Three pivots in a bolt cutter's handles need the same pin. At each one, a fork 18 mm thick with 8 mm bores holds an eye 8.5 mm thick, also bored 8 mm. The pin goes in from one side. On the other it takes a 1.6 mm washer with a 6.4 mm bore and an M6 locknut 7 mm high.

The heaviest pivot carries 5.4 kN across the pin, from the eye to both cheeks of the fork. The handles swing through 119 degrees and must stay free however the nut is tightened, even on a fork forged a little thick. Play in the bores should stay under 0.1 mm. The pivots are greased and get wet. With three in each tool we need 60,000 a year.

A plain bolt would pinch the fork when its nut is pulled up, so this is a shoulder bolt. The shoulder is 18.8 mm long, 0.8 mm more than the fork, and the washer seats on its end. That seat is only about 0.8 mm wide all round, so the nut is tightened lightly, to about 4 Nm.

The shoulder is ground to 7.96 mm for 0.04 mm of play. Two shear planes share the load: 5,400/(2 × 49.8) = 54 MPa. Pressure in the eye is 5,400/(7.96 × 8.5) = 80 MPa, moderate for a greased pivot.

The bolt is cold headed from 23MnB4, thread rolled, hardened to class 10.9 and blackened, which suits 60,000 a year. The hexagon is 11 mm across flats and 4 mm high. Below the head it measures 29 mm; washer and nut end at 27.4 mm, so the thread comes right through the locking part.

The model, in CadQuery:

```python
"""Link bolt."""

from math import cos, radians, tan
import cadquery as cq

PIN_PLAY = 0.04                    # taken off each journal that runs, and is ground
POINT = 0.1                        # chamfer of all bolts, as a share of the thread
FORK_T = 18
LINK_D = 8
LINK_BOLT_AF = 11                  # spanner size
LINK_BOLT_HEAD = 4
LINK_BOLT_L = 29
LINK_BOLT_M = 6
SHOULDER_L = FORK_T + 0.8          # the nut draws its washer onto this shoulder, so a fork forged thick stays free


def hexagon(af, height, both_ends=False):
    """A bolt head or nut on z = 0, with its corners turned off at 30 degrees."""
    flat, rim = af / 2 - 0.1, 0.6 * af
    drop = (rim - flat) * tan(radians(30))
    turned = (
        cq.Workplane("XZ")
        .polyline([(0, 0), (flat, 0), (rim, drop if both_ends else 0), (rim, height - drop), (flat, height), (0, height)])
        .close()
        .revolve(360, (0, 0), (0, 1))
    )
    return cq.Workplane("XY").polygon(6, af / cos(radians(30))).extrude(height).intersect(turned)


bolt = hexagon(LINK_BOLT_AF, LINK_BOLT_HEAD)
for d, length in ((LINK_D - PIN_PLAY, SHOULDER_L), (LINK_BOLT_M, LINK_BOLT_L)):
    bolt = bolt.union(cq.Workplane("XY").circle(d / 2).extrude(-length))

result = bolt.faces("<Z").edges().chamfer(POINT * LINK_BOLT_M)
```
